- Guides and seals a push rod through the roof of an oil-filled relay.
- Port: M10 × 1 through an 8.5 mm deck, 14 mm spot face, fibre ring 10.2 × 13.5, 0.9 thick when squeezed.
- Rod: 4 mm, stainless steel, stroke 20 mm, sealed by an O-ring 4 × 1.5. A bush 6.53 across and 4.5 long, with an 8 mm collar, is pressed in from below to hold the ring.
- Return spring: 6.2 mm outside, 39 long at rest and 19 when the rod is fully down.
- The rod's button is 8.5 across with a 9 mm deep spring pocket. It must end its stroke on this piece.
- A guard cap, M10 × 1 with 8.5 mm of thread, screws on above.
- Finger push 30 N; oil at 2.5 bar and 100 °C.
- Yearly need: 2,000.

Everything lies on one axis, so one turned piece can carry both threads, the bore and the seal's room. It is C360 brass, nickel plated, and the steel rod runs well in it.

The hexagon is 14 across flats and 5 high. The lower thread is 10 long and passes just through the deck, so the bush's collar ends up clear below. The upper one is 7 long for the cap.

With the rod down, the spring needs 19 mm and the button's pocket gives 9, so the guide's pocket is 10 deep and 6.5 wide. The button then lands on the guide's mouth.

From below, a 6.5 mm bore runs 6.5 deep: 4.5 for the bush and 2 for the O-ring. The ring's room is 1.25 mm across its 1.5 mm cord, a squeeze of 17%. A 20° lead-in keeps the ring from being cut. Between the two pockets, 5.5 mm of 4.1 mm bore guides the rod.

The part in FreeCAD (millimetres):

```python
"""Rod guide."""

import FreeCAD as App
import Part
from FreeCAD import Vector
from math import cos, radians, sin, tan

M10 = (10, 1)
LEAD_IN = tan(radians(20))  # slope of edges that an O-ring passes, ISO 3601-2
PORT_AF = 14
PORT_HEX = 5
PORT_DOWN = 10
PORT_UP = 7
PORT_TOP = PORT_HEX + PORT_UP
GUIDE = (PORT_AF, PORT_HEX, (M10, PORT_DOWN), (M10, PORT_UP))
RELIEF, LEAD = 2, 0.8  # width of thread reliefs; their depth and the chamfers, in pitches
ROD_BORE = 4.1
ROD_GLAND_D = 6.5
ROD_GLAND_W = 2
ROD_GLAND_LEAD = 1
SEAL_BUSH_L = 4.5
SPRING_POCKET_D = 6.5
SPRING_POCKET = 10


def turned(*points):
    """An outline of (radius, height) revolved about Z."""
    # Starting at +Y puts the seam over a flat of the hexagon, clear of its corners
    outline = [Vector(0, r, z) for r, z in points]
    face = Part.Face(Part.makePolygon(outline + outline[:1]))
    return face.revolve(Vector(0, 0, 0), Vector(0, 0, 1), 360)


def gland(d, depth, lead):
    """The room for an O-ring, down from z = 0, with a lead-in."""
    return turned((0, 0), (0, -depth), (d / 2, -depth), (d / 2, -lead), (d / 2 + lead * LEAD_IN, 0))


def hexagon(af, height):
    """A hexagon on z = 0 with its corners chamfered at 30 degrees."""
    r, drop = 0.6 * af, 0.1 * af * tan(radians(30))
    flat = af / 2 + 0.01
    corner = af / 2 / cos(radians(30))
    points = [Vector(corner * cos(radians(a)), corner * sin(radians(a)), 0) for a in range(0, 360, 60)]
    prism = Part.Face(Part.makePolygon(points + points[:1])).extrude(Vector(0, 0, height))
    return prism.common(
        turned((0, 0), (flat, 0), (r, drop), (r, height - drop), (flat, height), (0, height))
    )


def spigot(thread, length):
    """A male thread up from z = 0, from its relief to its chamfered tip."""
    r, lead = thread[0] / 2, LEAD * thread[1]
    return turned(
        (0, 0), (r - lead, 0), (r - lead, RELIEF), (r, RELIEF),
        (r, length - lead), (r - lead, length), (0, length),
    )


def fitting(af, height, below, above):
    """A hexagon on z = 0 with a male thread at each end."""
    lower = spigot(*below).rotated(Vector(0, 0, 0), Vector(1, 0, 0), 180)
    upper = spigot(*above).translated(Vector(0, 0, height))
    return hexagon(af, height).multiFuse([lower, upper]).removeSplitter()


guide = fitting(*GUIDE)
guide = guide.cut(Part.makeCylinder(ROD_BORE / 2, PORT_DOWN + PORT_TOP, Vector(0, 0, -PORT_DOWN)))
guide = guide.cut(
    Part.makeCylinder(SPRING_POCKET_D / 2, SPRING_POCKET, Vector(0, 0, PORT_TOP - SPRING_POCKET))
)
rod_gland = gland(ROD_GLAND_D, SEAL_BUSH_L + ROD_GLAND_W, ROD_GLAND_LEAD)
rod_gland = rod_gland.rotated(Vector(0, 0, 0), Vector(1, 0, 0), 180)
guide = guide.cut(rod_gland.translated(Vector(0, 0, -PORT_DOWN)))

result = guide.removeSplitter()
Part.show(result)
```
